The front wheels of an off-road rover take tubeless quad tyres, 21x8-9. Each rim is joined from two halves, back to back. This is the outer half, with the valve.

Datum: the joint face between the halves, on the wheel's axis.

- The hub has a 49.6 mm spigot and four M10 studs on a 110 mm circle.
- Bead seat: 227.8 mm diameter at the flange, with a 5 degree taper. The flanges of the finished rim are 152 mm apart.
- The tyre is fitted with hand levers, and its bead must not slip inward in a corner.
- Snap-in valve TR412, for an 11.3 mm hole.
- The wheel carries 1,050 N in a bump, and 150 N m of tilting load in a corner.
- The joint must hold air. Mud and stones outside.
- 20 a year.

A round shell with a deep well suits metal spinning, which needs no press tools for 20 pieces a year. DC01 sheet, 2 mm thick, takes the deep form and can be welded airtight to the other half.

The flat hub face has a 50 mm bore for the spigot and four 10.5 mm stud holes. Together with its mate it gives the nuts 4 mm of steel.

From there the wall rises into a well of 196 mm diameter, about 16 mm below the bead seat, so one side of the tyre can drop in while the other is levered over the flange. A rounded hump inside the seat keeps the bead from slipping inward. The shell is 4 mm wider inside the hump than at the narrow end of the seat, so it must be spun over a split mandrel; a solid one wouldn't come out. The lip is 256 mm across and curls outward, which stiffens it against stones.

The valve's hole lies in the well, 22 mm from the joint and midway between two studs. Strength under the tilting load is still to be tested.

The model, in build123d:

```python
"""Front rim half."""

import math
from functools import cache
from build123d import *

CLEAR = {3: 3.4, 4: 4.5, 5: 5.5, 6: 6.6, 8: 9, 10: 10.5, 12: 13}  # ISO 273
Z = Vector(0, 0, 1)


def polar(radius, angle, centre=(0, 0)):
    return centre[0] + radius * math.cos(math.radians(angle)), centre[1] + radius * math.sin(math.radians(angle))


def circle_of(pcd, count, start=0, centre=(0, 0)):
    return [polar(pcd / 2, start + 360 * k / count, centre) for k in range(count)]


def facing(origin, z_dir, x_dir=None):
    """A place whose z axis points along z_dir."""
    return Plane(origin=origin, x_dir=x_dir, z_dir=z_dir).location


def corners(points, radius, closed=False):
    """Straights and arcs through a line of points; radius is one number, or one for each point."""
    points = [Vector(*p) for p in points]
    radii = radius if isinstance(radius, (list, tuple)) else [radius] * len(points)
    turns = []
    for k, p in enumerate(points):
        if not radii[k] or not closed and k in (0, len(points) - 1):
            turns.append([p])
            continue
        back, on = (points[k - 1] - p).normalized(), (points[(k + 1) % len(points)] - p).normalized()
        half = math.radians(back.get_angle(on)) / 2
        run = radii[k] / math.tan(half)
        turns.append([p + back * run, p + (back + on).normalized() * (radii[k] / math.sin(half) - radii[k]), p + on * run])
    edges = []
    for k, turn in enumerate(turns):
        if len(turn) == 3:
            edges.append(Edge.make_three_point_arc(*turn))
        after = turns[(k + 1) % len(turns)][0]
        if (closed or k + 1 < len(turns)) and (after - turn[-1]).length > 1e-6:
            edges.append(Edge.make_line(turn[-1], after))
    return Wire(edges)


def outline(points, radius=0):
    """A flat face with rounded corners."""
    turning = sum(a[0] * b[1] - a[1] * b[0] for a, b in zip(points, [*points[1:], points[0]]))
    if turning < 0:
        points, radius = points[::-1], radius[::-1] if isinstance(radius, (list, tuple)) else radius
    return Face(corners(points, radius, closed=True))


def beside(points, by, closed=False):
    """The line of points moved sideways, to its left."""
    points, moved = [Vector(*p) for p in points], []
    for k, p in enumerate(points):
        before = p - points[k - 1] if k or closed else points[1] - p
        after = points[(k + 1) % len(points)] - p if k + 1 < len(points) or closed else before
        left, left_after = Z.cross(before.normalized()), Z.cross(after.normalized())
        q = p + (left + left_after) * (by / (1 + left.dot(left_after)))
        moved.append((q.X, q.Y))
    return moved


def rod(diameter, z0, z1):
    return Solid.make_cylinder(diameter / 2, abs(z1 - z0), Plane.XY.offset(min(z0, z1)))


def cut(tool, places):
    """Takes the tool out of the part being built, at each place."""
    add([(p if isinstance(p, Location) else Pos(*p)) * tool for p in places], mode=Mode.SUBTRACT)


RIM_SEAT_D, RIM_WELL_D, RIM_LIP_D, RIM_T = 227.8, 196, 256, 2  # 9 inch AT drop-centre rim, from two spun halves
SEAT_W, SEAT_TAPER = 18, 5  # the bead's seat and its taper in degrees
HUMP_IN, HUMP_H, WELL_IN = 26, 2.6, 44  # the safety hump before it is rounded, and the well's edge, from the flange
FRONT_RIM_W = 152
STUD_PCD, RIM_BORE = 110, 50  # quad bolt pattern 4 x 110
VALVE_ANGLE, VALVE_Z, VALVE_HOLE = 45, 22, 11.3  # TR412 valve, between two studs


def rim_line(width):
    """The open side of a rim half, from the hub face to the lip, and the radii at its corners."""
    well, seat, lip, flange = RIM_WELL_D / 2 - RIM_T, RIM_SEAT_D / 2 - RIM_T, RIM_LIP_D / 2 - RIM_T, width / 2 + RIM_T
    toe = seat - SEAT_W * math.tan(math.radians(SEAT_TAPER))
    points = [(RIM_BORE / 2, RIM_T), (well, RIM_T), (well, flange - WELL_IN), (toe + HUMP_H, flange - HUMP_IN), (toe, flange - SEAT_W), (seat, flange), (lip, flange), (lip, flange + 6)]
    return points, [0, 8, 6, 4, 6, 6, 4, 0]


def valve_place(radius):
    return facing((*polar(radius, VALVE_ANGLE), VALVE_Z), (*polar(-1, VALVE_ANGLE), 0))


def rim_half(width, valve):
    points, radii = rim_line(width)
    tyre_side = [r + RIM_T * way for r, way in zip(radii, (0, 1, -1, 1, -1, -1, 1, 0))]
    with BuildPart() as half:
        revolve(Plane.XZ * outline(points + beside(points, -RIM_T)[::-1], radii + tyre_side[::-1]), Axis.Z)
        cut(rod(CLEAR[10], -1, RIM_T + 1), circle_of(STUD_PCD, 4))
        if valve:
            cut(rod(VALVE_HOLE, -5, 5), [valve_place(RIM_WELL_D / 2)])
    return half.part


@cache
def make_front_rim_half():
    return rim_half(FRONT_RIM_W, valve=True)


result = make_front_rim_half()
```
